Job: carry nine pistons round in a hydraulic pump, 3,000 pumps a year. Lengths run rearward from the pivot plane.

- Shaft spline: module 0.7, 42 teeth, 25°, 30.8 mm outside, from -14 to +7. It drives with 141 N m and takes 8.2 kN of side load at 0.
- Cylinder bushes: nine, 16.04 mm outside, 46 mm long, on a 30 mm radius, starting at +8.
- Bronze valve plate: flat at +62, slots 6 mm wide on a 29 mm radius, lands from 24.5 to 33.5.
- A spring, 38 mm outside and 35 mm long with 560 N, between two 2 mm washers of 39.8 mm, held by a DIN 472-40 ring. It pushes the barrel rearward. Three 2.5 x 24 mm pins carry its force forward to a ball whose hollow back, 39.6 mm wide, has its floor at -5.5. Allow 1.5 mm of float.

The case leaves 94 mm of diameter, but the control piston alongside only 86. Cylinders see 315 bar at 3,000 rpm.

The barrel must hold pressure and run on bronze, so it is turned from 31CrMoV9. The spline is broached, and the rear face nitrided and lapped.

At 84 mm diameter there are 4 mm of wall outside the bush seats and 4.5 mm between them. The 40 mm spring pocket leaves 2 mm inside. Taken as a ring, that wall sees 31.5 x 16 / (2 x 2) = 126 MPa from the oil. The seats are 16.00 mm, so the bushes press in by 0.04. They then bear on the seats with about 23 MPa, which adds 23 x 16 / (2 x 2) = 92 MPa. The wall sees 218 MPa in all, and the steel yields at about 800.

A 39 mm hub reaches forward to -4, which puts spline engagement on both sides of the pivot plane, where the side load acts. It also enters the ball's hollow back and leaves 1.5 mm of float.

The pin holes are 2.6 mm, on a 17.4 mm radius, between cylinders and behind spline teeth, where the hub is thickest.

Each cylinder opens through a kidney port 6 mm wide in an 8 mm floor. The port is smaller than the bore, so cylinder pressure presses the barrel onto the valve plate.

CAD program (CadQuery, mm):

```python
"""Barrel."""

from math import acos, cos, degrees, radians, sin, tan
import cadquery as cq

GROOVE_D = 42.5
GROOVE_W = 1.85
MODULE = 0.7
TEETH = 42
PRESSURE_ANGLE = 25
BACKLASH = 0.2
HUB_BORE = 28.1
HUB_SPLINE_D = 31.1
PISTONS = 9
PITCH_R = 30
BUSH_SEAT_D = 16
BARREL_D, BARREL_FACE, BARREL_END, BORE_DEPTH, HUB_D, HUB_FACE = 84, 8, 62, 46, 39, -4
PIN_L = 24
PIN_R = 17.4
PIN_HOLE_D = 2.6
FLOAT = 1.5  # that the barrel spring takes up, either way
DOME_BACK = HUB_FACE - FLOAT
WASHER_Z = DOME_BACK + PIN_L
POCKET_D, POCKET_FLOOR, GROOVE_Z = 40, WASHER_Z - FLOAT, 57.5
KIDNEY_R, KIDNEY_W, BARREL_KIDNEY = 29, 6, 14


def polar(r, angle):
    return r * cos(radians(angle)), r * sin(radians(angle))


def kidneys(plane, slots):
    inner, outer = KIDNEY_R - KIDNEY_W / 2, KIDNEY_R + KIDNEY_W / 2

    def cap(angle, side):
        x, y = polar(KIDNEY_R, angle)
        dx, dy = polar(KIDNEY_W / 2, angle + side * 90)
        return x + dx, y + dy

    for start, sweep in slots:
        middle, end = start + sweep / 2, start + sweep
        plane = (
            plane.moveTo(*polar(outer, start))
            .threePointArc(polar(outer, middle), polar(outer, end))
            .threePointArc(cap(end, 1), polar(inner, end))
            .threePointArc(polar(inner, middle), polar(inner, start))
            .threePointArc(cap(start, -1), polar(outer, start))
            .close()
        )
    return plane


def spline(plane, outside, root, play):
    """The involute spline's section; play is added to the thickness of each tooth."""
    pitch_r = MODULE * TEETH / 2
    base_r = pitch_r * cos(radians(PRESSURE_ANGLE))
    roll = lambda r: acos(min(base_r / r, 1))
    involute = lambda r: degrees(tan(roll(r)) - roll(r))
    half = lambda r: 90 / TEETH + degrees(play / 2 / pitch_r) + involute(pitch_r) - involute(r)
    radii, step = (root / 2, pitch_r, outside / 2), 360 / TEETH
    plane = plane.moveTo(*polar(radii[0], -half(radii[0])))
    for a in (k * step for k in range(TEETH)):
        up, down = ([polar(r, a + side * half(r)) for r in radii] for side in (-1, 1))
        plane = (
            plane.threePointArc(up[1], up[2])
            .threePointArc(polar(radii[2], a), down[2])
            .threePointArc(down[1], down[0])
            .threePointArc(polar(radii[0], a + step / 2), polar(radii[0], a + step - half(radii[0])))
        )
    return plane.close()


# (diameter, z)
BARREL = [(HUB_D - 1, HUB_FACE), (HUB_D, HUB_FACE + 0.5), (HUB_D, BARREL_FACE), (BARREL_D - 2, BARREL_FACE), (BARREL_D, BARREL_FACE + 1),
          (BARREL_D, BARREL_END - 1), (BARREL_D - 2, BARREL_END)]
CYLINDERS = [90 + 360 / PISTONS * k for k in range(PISTONS)]
PINS = [polar(PIN_R, 30 + 120 * k) for k in range(3)]  # between the cylinders, and behind teeth of the hub
BARREL_PORTS = [(a - BARREL_KIDNEY / 2, BARREL_KIDNEY) for a in CYLINDERS]

# Turned body, with the pocket and its ring groove
barrel = (
    cq.Workplane("XZ")
    .polyline([(0, HUB_FACE)] + [(d / 2, z) for d, z in BARREL] + [(0, BARREL_END)])
    .close()
    .revolve(360, (0, 0, 0), (0, 1, 0))
)
pocket = cq.Workplane("XY", origin=(0, 0, POCKET_FLOOR)).circle(POCKET_D / 2).extrude(BARREL_END - POCKET_FLOOR)
groove = cq.Workplane("XY", origin=(0, 0, GROOVE_Z)).circle(GROOVE_D / 2).extrude(GROOVE_W)
barrel = barrel.cut(pocket).cut(groove)

# Splined hub
hub = cq.Workplane("XY", origin=(0, 0, HUB_FACE))
barrel = barrel.cut(spline(hub, HUB_SPLINE_D, HUB_BORE, BACKLASH / 2).extrude(POCKET_FLOOR - HUB_FACE))

# Cylinder bores, drilled from below: the plane's y axis is reversed
below = cq.Workplane(cq.Plane(origin=(0, 0, BARREL_FACE), xDir=(1, 0, 0), normal=(0, 0, -1)))
barrel = (
    barrel.copyWorkplane(below)
    .pushPoints([polar(PITCH_R, -a) for a in CYLINDERS])
    .cskHole(BUSH_SEAT_D, BUSH_SEAT_D + 0.6, 90, depth=BORE_DEPTH)
)

# Kidney ports
bore_end = cq.Workplane("XY", origin=(0, 0, BARREL_FACE + BORE_DEPTH))
barrel = barrel.cut(kidneys(bore_end, BARREL_PORTS).extrude(BARREL_END - BARREL_FACE - BORE_DEPTH))

# Pin holes
barrel = barrel.cut(hub.pushPoints(PINS).circle(PIN_HOLE_D / 2).extrude(POCKET_FLOOR - HUB_FACE))

result = barrel
```
